A robot vacuum's ranging laser spins at 300 rpm on a part that we need 100,000 times a year. Heights are from the underside of its ball bearing, on the turning axis.

- Bearing: 32 mm outside, 7 mm high, inner ring fixed.
- Ranging module: round board of 54 mm, underside at 12 mm, three holes for 2.2 mm screws on a 20 mm radius.
- Power coils, 20 mm across: one fixed at 7 to 9 mm, one under the board at 9.6 to 12 mm.
- Drive: round 2 mm belt, 200 mm long, centred at 3.3 mm height, to be stretched about 6 %. The motor's pulley, 12.5 mm at the belt's centre, stands 53.6 mm away and turns at 1,200 rpm.
- A reflective sensor looks up from 0.8 mm below the datum, at 20 mm radius. It must give speed and one zero position per turn.
- A hood with a 60.1 mm bore is glued on at 7 to 9 mm.

Torque is up to 0.008 N m.

From 1,200 to 300 rpm takes 4:1, so the belt runs on 50 mm. Its path is then 212 mm, which stretches the 200 mm belt by the 6 % asked for.

I put everything into one ABS moulding: a 2 mm plate, 60 mm across, with a rim below it for the belt. The groove is 1.5 mm deep, and two jaws of the mould form it. The bearing is bonded into a collar that is straight for only 3 mm and relieved below, which is easier to hold round than a 7 mm seat. A lip above it sets the height, and a 28 mm opening leaves room for the fixed coil.

Between collar and rim hang ribs at a pitch of 24 degrees. The sensor counts them for speed. One of the fifteen is left out, and that gap is the zero mark. Three posts carry the module at 12 mm. A small flat on the plate's edge keeps the gate's mark clear of the hood.

The part in build123d (millimetres):

```python
"""Laser rotor. It turns about z; heights count from the floor under the robot, so the bearing's underside, the brief's datum, is at z = 65."""

from math import atan2, cos, radians, sin, tan
from build123d import *

WALL = 2.0
DRAFT = 1.0
DEEP = 0.6
GATE_ROOM = 0.7  # left free over a gate, for its vestige
SMALL_PILOT = 1.75
SMALL_BOSS = 4.6
SMALL_DEPTH = 6.0
BOND = 0.1
LASER_Z = 62
LASER_BEARING = (20, 32, 7)
BELT_Z = 68.3
BELT_D = 2
PULLEYS = (50, 12.5)
ROTOR_D = 60
ROTOR_TOP = 74
MODULE_Z = 77
MODULE_R = 20
SEAT = 3  # straight length of the bearing's seat; the rest is relieved
INDEX_RIBS = 15
ZERO_RIB = 2
SIDE = Plane.XZ


def polar(radius, angle, centre=(0, 0)):
    return centre[0] + radius * cos(radians(angle)), centre[1] + radius * sin(radians(angle))


def disc(diameter, at=(0, 0)):
    return lambda inset: Wire.make_circle(diameter / 2 - inset, Plane((*at, 0)))


def rounded(*corners):
    """A polygon through corners (x, y, radius)."""
    area = sum(a[0] * b[1] - a[1] * b[0] for a, b in zip(corners, corners[1:] + corners[:1]))
    corners = corners if area > 0 else corners[::-1]

    def wire(inset):
        turns = []
        for before, (x, y, radius), after in zip(corners[-1:] + corners[:-1], corners, corners[1:] + corners[:1]):
            corner = Vector(x, y)
            come, go = (corner - Vector(*before[:2])).normalized(), (Vector(*after[:2]) - corner).normalized()
            turn = atan2(come.cross(go).Z, come.dot(go))
            inward, hand = Vector(-come.Y - go.Y, come.X + go.X).normalized(), 1 if turn > 0 else -1
            corner += inward * (inset / cos(turn / 2))
            radius = max(radius - hand * inset, 0.2) if radius else 0
            reach = radius * tan(abs(turn) / 2)
            turns.append((corner - come * reach, corner + inward * (hand * radius * (1 / cos(turn / 2) - 1)), corner + go * reach))
        return chain(turns)
    return wire


def chain(turns):
    """Arcs (start, middle, end) and the lines between them."""
    edges = []
    for (start, middle, end), following in zip(turns, turns[1:] + turns[:1]):
        if (end - start).length > 1e-6:
            edges.append(Edge.make_three_point_arc(start, middle, end))
        edges.append(Edge.make_line(end, following[0]))
    return Wire(edges)


def rect(x0, x1, y0, y1, radius=0):
    return rounded((x0, y0, radius), (x1, y0, radius), (x1, y1, radius), (x0, y1, radius))


def drafted(outline, z0, z1, draft=DRAFT, inset=0, on=Plane.XY, corner=0):
    """The outline, true at z0 and drawn in by the draft toward z1, where its edge has the corner's radius."""
    first = outline(inset).moved(Pos(0, 0, z0))
    if draft:
        body = Solid.make_loft([first, outline(inset + abs(z1 - z0) * tan(radians(draft))).moved(Pos(0, 0, z1))], ruled=True)
    else:
        body = Solid.extrude(Face(first), (0, 0, z1 - z0))
    if corner:
        body = body.fillet(corner, body.faces().sort_by(Axis.Z, reverse=z1 > z0)[0].edges())
    return body.moved(on.location)


def pad(outlines, z0, z1, draft=DRAFT, inset=0, on=Plane.XY, mode=Mode.ADD, corner=0):
    add([drafted(outline, z0, z1, draft, inset, on, corner) for outline in (outlines if isinstance(outlines, list) else [outlines])], mode=mode)


def pocket(outlines, z0, z1, draft=DRAFT, inset=0, on=Plane.XY, corner=0):
    pad(outlines, z0, z1, draft, inset, on, Mode.SUBTRACT, corner)


def trim(outline, z0, z1, draft=0, inset=0, on=Plane.XY):
    pad(outline, z0, z1, draft, inset, on, Mode.INTERSECT)


def holes(places, diameter, z0, z1, draft=0, on=Plane.XY):
    pocket([disc(diameter, at) for at in places], z0, z1, draft, on=on)


def pilots(places, diameter, mouth, floor, on=Plane.XY):
    """Tapered holes for thread-forming screws, true half way along the screw's grip."""
    holes(places, diameter + 0.1, mouth, floor, 0.8, on)


def posts(places, diameter, tip, root, draft=DRAFT, on=Plane.XY):
    """Round posts that have the diameter at their tip."""
    pad([disc(diameter, at) for at in places], tip, root, -draft, on=on)


def lathed(*profile, at=(0, 0)):
    """A body of revolution about z through (r, z) or (r, z, fillet)."""
    section = Face(rounded(*[(*point, 0)[:3] for point in profile])(0)).moved(SIDE.location)
    return Solid.revolve(section, 360, Axis.Z).moved(Pos(*at, 0) * Rot(0, 0, 97))


MODULE_POSTS = [polar(MODULE_R, angle) for angle in (0, 120, 240)]


def belt_groove(diameter):
    root, half = (diameter - BELT_D) / 2, BELT_D / 2 + 0.02
    return lathed((root, BELT_Z - half, 0.95), (root + 4, BELT_Z - half - 0.4), (root + 4, BELT_Z + half + 0.4), (root, BELT_Z + half, 0.95))


_, outside, width = LASER_BEARING
hem, plate, rim = LASER_Z + WALL + 1, ROTOR_TOP - WALL, PULLEYS[0] / 2 + 0.5
with BuildPart() as rotor:
    add(lathed((outside / 2 - 2, ROTOR_TOP), (ROTOR_D / 2, ROTOR_TOP), (ROTOR_D / 2, plate), (rim, plate), (rim, hem), (rim - 3, hem), (rim - 3.15, plate), (outside / 2 + 1.9, plate), (outside / 2 + 1.75, hem), (outside / 2 + 0.4, hem), (outside / 2 + 0.25, hem + width - SEAT - 0.3), ((outside + BOND) / 2, hem + width - SEAT), ((outside + BOND) / 2, hem + width), (outside / 2 - 2, hem + width)))
    with Locations([Rot(0, 0, k * 360 / INDEX_RIBS) for k in range(INDEX_RIBS) if k != ZERO_RIB]):
        pad(rect(outside / 2 + 1, rim - 2, -0.6, 0.6), hem, plate, -DEEP)  # ribs that the index sensor counts; the gap of the missing one is the zero mark
    posts(MODULE_POSTS, SMALL_BOSS, MODULE_Z, ROTOR_TOP, 0)
    posts(MODULE_POSTS, SMALL_BOSS + 1, plate - 2, plate, 0)
    pilots(MODULE_POSTS, SMALL_PILOT, MODULE_Z, MODULE_Z - SMALL_DEPTH)
    add(belt_groove(PULLEYS[0]), mode=Mode.SUBTRACT)
    trim(rect(-ROTOR_D, ROTOR_D, -ROTOR_D, ROTOR_D / 2 - GATE_ROOM), hem, MODULE_Z)  # a flat for the gate, inside the hood

result = rotor.part
```
